- Carries thrust from a piston to a tool plate. Distances run forward from the piston's front face.
- Piston: 14.2 mm long, 6.5 mm bore, with a steel washer of 6.73 mm bore, 1.6 mm thick, flush in each face. Behind it a second rod, with a 6.5 mm pilot bore 4.5 mm deep and then a 1/4-28 thread to 12 mm, clamps it and must be centred.
- Bushing of 9.6 mm bore and a cup seal for a 3/8 in rod, whose free lip is 9.18 mm. The rod enters them front end first; they work on its first 63 mm.
- Tool plate: rear face at 129.8 mm, 8.75 mm hole, web 10.2 mm thick. A 5/16-24 nut, 6.75 mm thick, clamps each side. The plate's front face is at 152 mm and nothing may pass it.
- A spanner must hold the rod between 103 and 123 mm.
- Push 1248 N; pull on the rear joint 1174 N, half from the piston and half from the second rod.
- Air or oil, -29 to 82 °C. 300 a year.

The rod is turned from stainless 303 and ground to 9.5 mm where it seals.

Everything that enters the cup first must pass under its free lip. So the 5/16-24 end and a 9 mm neck come first, and a 15° cone then opens the lip without cutting it. The neck is 12 mm long and carries two flats, 7.94 mm across, for a 5/16 in spanner. They lie at 107.5 to 115.5 mm, clear of the rear nut.

The front thread is 30 mm long, which covers both nuts and the web. The rod ends at 149.5 mm, inside the plate. 1248 N on about 37 mm² of thread is 34 MPa.

At the other end the stud is plain for 17.7 mm: 14.2 mm through the piston and 3.5 mm into the second rod, which it centres. The 1/4-28 thread follows, to 26 mm; 1174 N on its 23.5 mm² is 50 MPa. A 0.2 mm fillet eases the stud's root.

The part in build123d (millimetres):

```python
"""Front piston rod."""

import math
from collections import namedtuple
from build123d import *

INCH = 25.4
LEAD = 0.5  # chamfer at the stud's threaded end
Thread = namedtuple("Thread", "name d pitch drill")
UNF_14 = Thread("1/4-28 UNF", 6.32, INCH / 28, 5.45)  # class 2A major diameter
UNF_516 = Thread("5/16-24 UNF", 7.91, INCH / 24, 6.9)  # class 2A major diameter
SHAFT_CHAMFER = 0.8
PISTON_L = 14.2
PISTON_BORE = 6.5
ROD_D = 9.5
ROD_NECK_D, RAMP_ANGLE = 9, 15  # what enters a rod cup is under its free lip, and a cone opens the lip
STUD_D, STUD_FILLET = PISTON_BORE - 0.025, 0.2
FRONT_STUD_L, FRONT_PILOT_L = 26, PISTON_L + 3.5  # its plain part reaches on into the rear rod and centres it
FRONT_ROD_L = 149.5
ROD_END_L = 32
ROD_NECK_L = 12
FLATS_AF, FLATS_L = 7.94, 8  # 5/16 spanner, on the neck
FLATS_Z = FRONT_ROD_L - ROD_END_L - ROD_NECK_L / 2
RAMP_L = (ROD_D - ROD_NECK_D) / 2 / math.tan(math.radians(RAMP_ANGLE))
DOWN = (Align.CENTER, Align.CENTER, Align.MAX)
UP = (Align.CENTER, Align.CENTER, Align.MIN)


def rims(part, *places):
    """The circular edges about Z at each (diameter, z)."""
    circles = part.edges().filter_by(GeomType.CIRCLE)
    return [e for e in circles for d, z in places if abs(2 * e.radius - d) < 1e-3 and (e.arc_center - Vector(0, 0, z)).length < 1e-3]


def rod_body(rod, length, stud, pilot):
    """The sealing diameter with its cone, and the stud: plain through the piston, then threaded."""
    Cone(ROD_NECK_D / 2, ROD_D / 2, RAMP_L, align=UP)
    with Locations((0, 0, RAMP_L)):
        Cylinder(ROD_D / 2, length - RAMP_L, align=UP)
    Cylinder(STUD_D / 2, pilot, align=DOWN)
    Cylinder(UNF_14.d / 2, stud, align=DOWN)
    fillet(rims(rod, (STUD_D, 0)), STUD_FILLET)
    chamfer(rims(rod, (UNF_14.d, -stud)), LEAD)


shoulder = FRONT_ROD_L - ROD_END_L
neck = shoulder - ROD_NECK_L
with BuildPart() as rod:
    rod_body(rod, neck - RAMP_L, FRONT_STUD_L, FRONT_PILOT_L)
    with Locations((0, 0, neck)):
        Cone(ROD_D / 2, ROD_NECK_D / 2, RAMP_L, align=DOWN)
        Cylinder(ROD_NECK_D / 2, ROD_NECK_L, align=UP)
    with Locations((0, 0, shoulder)):
        Cone(ROD_NECK_D / 2, UNF_516.d / 2, (ROD_NECK_D - UNF_516.d) / 2, align=UP)
        Cylinder(UNF_516.d / 2, ROD_END_L, align=UP)
    chamfer(rims(rod, (UNF_516.d, FRONT_ROD_L)), SHAFT_CHAMFER)
    with Locations(*[(side * (FLATS_AF + ROD_D) / 2, 0, FLATS_Z) for side in (-1, 1)]):
        Box(ROD_D, ROD_D, FLATS_L, mode=Mode.SUBTRACT)

result = rod.part
```
